A dancing toy robot stands on a pair of feet that must look like feet, hide the battery housing and keep a toddler's fingers out. Take the floor and the midpoint between the legs as datum, with y rearward. Ø19 legs rise at x ±26 and rock up to 9.3° sideways about pins along y at z 28. The pins are Ø3 × 26 and rest in open saddles of the sole; a pull on the toy can lift one with 310 N, and this part must keep it down. The sole's plate is two ellipses of 62.3 × 93.1 mm centred at x ±26.5, y −4.5, from z 1 to 4, with screws coming up through seats at z 5.2 at (±17, −42), (±19, 35) and (±52.3, −4.5). Its housing fills x 11 to 45 on each side, y −34 to 25, up to z 19.4. No gap beside a leg may reach 5 mm. Yearly need: 60,000.

Both feet stay planted while the legs rock, so they can be one piece: two domes run together, injection moulded in ABS and open below. The pair measures 123 × 101 mm with a 3.5 mm wall, and a 2.5 mm radius softens the valley between the domes.

The leg openings settle the finger gap. Each is 23.6 × 19.8 mm in a raised collar that ends at z 39.6. There a leg has moved 11.6 × tan 9.3° = 1.9 mm, so the widest gap is 11.8 + 1.9 − 9.6 = 4.1 mm, and the leg still clears the other side.

Two ribs per ankle, before and behind the leg, end 0.1 mm above the pin and hold it in its saddle. Six bosses take the sole's screws in blind holes 10 mm deep, so no screw shows from above. Three raised toes mark each foot.

The model, in CadQuery:

```python
"""Feet."""

import math
import cadquery as cq

DRAFT, FINE = 1.0, 0.7  # degrees: usual, and on ribs and in bores
BOSS = 5.5
PILOT = 2.15  # at the mouth
PIN = 3
LEG_X = 26
ANKLE_Z = 28
FOOT = (35, 50.5, -1, 39.3, 2.4)
FOOT_X, FOOT_Y, FOOT_WALL = 26.5, -4.5, 3.5
FOOT_BLEND = 2.5
COLLAR, COLLAR_Z, COLLAR_HOLE = (28.6, 24.6), 39.6, (23.6, 19.8)  # the rim round a leg
TOES, TOE = [(16.4, -34.5), (29, -33.7), (41.5, -32)], (2.1, 5.2, 0.9)  # radius, half length, height
SOLE_Z = 1
SOLE_SCREWS, SOLE_SEAT = [(17, -42), (19, 35), (52.3, FOOT_Y)], 5.2
SIDES = (-1, 1)


def both(places):
    return [(side * x, y) for side in SIDES for x, y in places]


def narrowing(draft, height):
    return math.tan(math.radians(draft)) * height


def slot(at, size, a, b, draft, grow):
    """A slot with round ends at level a, drawn to level b and narrowing on the way by the draft."""
    end = grow - narrowing(draft, b - a)
    return (
        cq.Workplane("XY", origin=(*at, a))
        .slot2D(size[0] + 2 * grow, size[1] + 2 * grow)
        .workplane(offset=b - a)
        .slot2D(size[0] + 2 * end, size[1] + 2 * end)
        .loft(ruled=True)
    )


def peg(at, d, a, b, draft=FINE, start=53):
    """A round of diameter d at level a, drawn to level b. Its circle begins at the angle start."""
    cone = cq.Solid.makeCone(d / 2, d / 2 - narrowing(draft, b - a), b - a)
    return cq.Workplane(obj=cone.moved(cq.Location((*at, a), (0, 0, start))))


def rib(at, a, b):
    """A rectangle with round corners at level a, widening up to level b."""
    grow = narrowing(FINE, b - a)
    low = cq.Sketch().rect(8, 1.8).vertices().fillet(0.5)
    high = cq.Sketch().rect(8 + 2 * grow, 1.8 + 2 * grow).vertices().fillet(0.5 + grow)
    return (
        cq.Workplane("XY")
        .placeSketch(low, high.moved(cq.Location((0, 0, b - a))))
        .loft(ruled=True)
        .translate((*at, a))
    )


def feet_body(grow=0.0):
    """Both domes, run together."""
    a, b, middle, up, n = FOOT
    sections = []
    for angle in (0, 11, 22, 33, 44, 55, 66, 76, 85):
        z = SOLE_Z + (middle + up + grow - SOLE_Z) * math.sin(math.radians(angle))
        share = (1 - ((z - middle) / (up + grow)) ** n) ** (1 / n)
        sections.append(
            cq.Wire.makeEllipse(
                (a + grow) * share,
                (b + grow) * share,
                cq.Vector(FOOT_X, FOOT_Y, z),
                cq.Vector(0, 0, 1),
                cq.Vector(1, 0, 0),
            )
        )
    dome = cq.Solid.makeLoft(sections)
    return cq.Workplane(obj=dome).mirror("YZ", union=True)


def foot_height(x, y):
    a, b, middle, up, n = FOOT
    return middle + up * (1 - math.hypot((abs(x) - FOOT_X) / a, (y - FOOT_Y) / b) ** n) ** (1 / n)


def toe(at):
    """A raised mark that lies along the dome's slope."""
    def point(x, y):
        return cq.Vector(x, y, foot_height(x, y))

    here = point(*at)
    across, along = point(at[0] + 0.1, at[1]) - here, point(at[0], at[1] + 0.1) - here
    normal = across.cross(along).normalized()
    radius, long, height = TOE
    return (
        cq.Workplane(cq.Plane(here - normal * (radius - height), along, normal))
        .moveTo(long, 0)
        .threePointArc((0, radius), (-long, 0))
        .close()
        .revolve(360, (0, 0, 0), (1, 0, 0))
    )


legs = both([(LEG_X, 0)])

feet = feet_body()
crease = cq.selectors.BoxSelector((-0.01, -60, SOLE_Z + 1), (0.01, 60, 40))
feet = feet.edges(crease).fillet(FOOT_BLEND)
for at in legs:
    feet = feet.union(slot(at, COLLAR, 32, COLLAR_Z, 3, 0.3))
feet = feet.edges(">Z").fillet(0.9)
for at in both(TOES):
    feet = feet.union(toe(at))
feet = feet.cut(feet_body(-FOOT_WALL))

# Ribs keep the ankle pins down
ribs = [rib((x, half * 11.3), ANKLE_Z + PIN / 2 + 0.1, 40) for x, _ in legs for half in SIDES]
bosses = [peg(at, BOSS, SOLE_SEAT, 40, -DRAFT) for at in both(SOLE_SCREWS)]
# Bosses and ribs, ended inside a wall
room = feet_body(-FOOT_WALL / 2)
for feature in ribs + bosses:
    feet = feet.union(feature.intersect(room))

for at in legs:
    feet = feet.cut(slot(at, COLLAR_HOLE, 30, 42, FINE, 0.1))
for at in both(SOLE_SCREWS):
    feet = feet.cut(peg(at, PILOT, SOLE_SEAT, SOLE_SEAT + 10))

result = feet
```
